A robot's turret turns on a fixed deck, and its cables rise through the middle of a greased gear. This part stands still on the deck and keeps grease and cables apart.

Heights are from the deck's underside, upward, on the turning axis.
- Deck: 38 H7 bore from 0 to 12. An O-ring, 38 × 2, lies in a 1.5 mm groove round it in the underside.
- M4 threads in the underside on a 52 mm circle: at 0°, 120° and 240° for this part; at 60°, 180° and 300° for a plastic liner, whose screws pass through this part.
- Liner: 31.4 mm outside, in this part's bore, with a flange below.
- Bolts with 15 mm washers stand on an 88 mm circle around it.
- Turning parts: smallest bore 40 mm. A 38 × 50 × 7 lip seal runs on this part from 107 to 114, at up to 150°/s. A bracket passes over at 118.5.

We need 300 a year.

A lip seal rubs on this tube for its whole life, so the tube is steel: C45, turned and blackened. The rubbing is slow, 2.62 rad/s × 19 mm = 50 mm/s. Turning leaves a fine spiral, which would wear the lip and carry grease past it, so the band from 107 to 111 is plunge-ground to Ra 0.2 to 0.8 µm before blackening.

I start from thick-walled tube and leave its 31.75 mm bore as it comes, which gives the 31.4 mm liner room to slide in. Only the outside is cut, to 37.97 mm. That slips into the 38 H7 bore, suits the seal and clears the 40 mm turning bore by 1 mm all round. The wall is 3.1 mm.

The foot is a flange 62 mm across and 4 mm thick. It closes the O-ring's groove and stays inside the bolts' washers, which begin at 73 mm. Six 4.5 mm holes on the 52 mm circle take this part's screws and let the liner's through.

The top ends at 115, 1 mm past the seal and 3.5 mm under the bracket. Both ends of the bore are chamfered 1 mm.

The tube goes up into the seal against its lip, and a 38 mm seal wants a lead-in that starts at 35 mm; a plain 0.8 mm chamfer would start at 36.4 mm and could fold the lip. So the outside of the top has a chamfer 1.5 mm deep and 4 mm long, about 20°. It begins at 111, above the lip, which runs near 109, and leaves 0.6 mm of flat end beside the bore's chamfer.

CAD program (OpenSCAD, mm):

```openscad
// Cable tube. z points up, and the deck's underside lies at z = 56.

$fn = 180;
eps = 0.01;

CLEAR_M4 = 4.5;

function ring(circle, count, start = 0) =
    [for (k = [0 : count - 1]) circle / 2 * [cos(start + 360 * k / count), sin(start + 360 * k / count)]];

LEAD = 0.5;
SEAL_LEAD = [1.5, 4];  // depth and length of the chamfer that opens the seal's lip
SLIP = 0.015;
DECK_UNDER = 56;
TUBE_D = 38;
TUBE_BORE = 31.75;
TUBE_BORE_LEAD = 1;
TUBE_FLANGE = 4;
TUBE_FLANGE_R = 31;
TUBE_SCREWS = ring(52, 3);
LINER_SCREWS = ring(52, 3, 60);
TURRET_Z = 170;
TUBE_FOOT = DECK_UNDER - TUBE_FLANGE;
TUBE_TOP = TURRET_Z + 1;
TUBE_R = TUBE_D / 2 - SLIP;
TUBE_SECTION = [
    [TUBE_BORE / 2, TUBE_FOOT + TUBE_BORE_LEAD],
    [TUBE_BORE / 2 + TUBE_BORE_LEAD, TUBE_FOOT],
    [TUBE_FLANGE_R - LEAD, TUBE_FOOT],
    [TUBE_FLANGE_R, TUBE_FOOT + LEAD],
    [TUBE_FLANGE_R, DECK_UNDER],
    [TUBE_R, DECK_UNDER],
    [TUBE_R, TUBE_TOP - SEAL_LEAD[1]],
    [TUBE_R - SEAL_LEAD[0], TUBE_TOP],
    [TUBE_BORE / 2 + TUBE_BORE_LEAD, TUBE_TOP],
    [TUBE_BORE / 2, TUBE_TOP - TUBE_BORE_LEAD]
];

module tube_holes() {
    for (spot = concat(TUBE_SCREWS, LINER_SCREWS))
        translate([spot[0], spot[1], TUBE_FOOT - eps])
            cylinder(d = CLEAR_M4, h = TUBE_FLANGE + 2 * eps);
}

difference() {
    rotate_extrude() polygon(TUBE_SECTION);
    tube_holes();
}
```
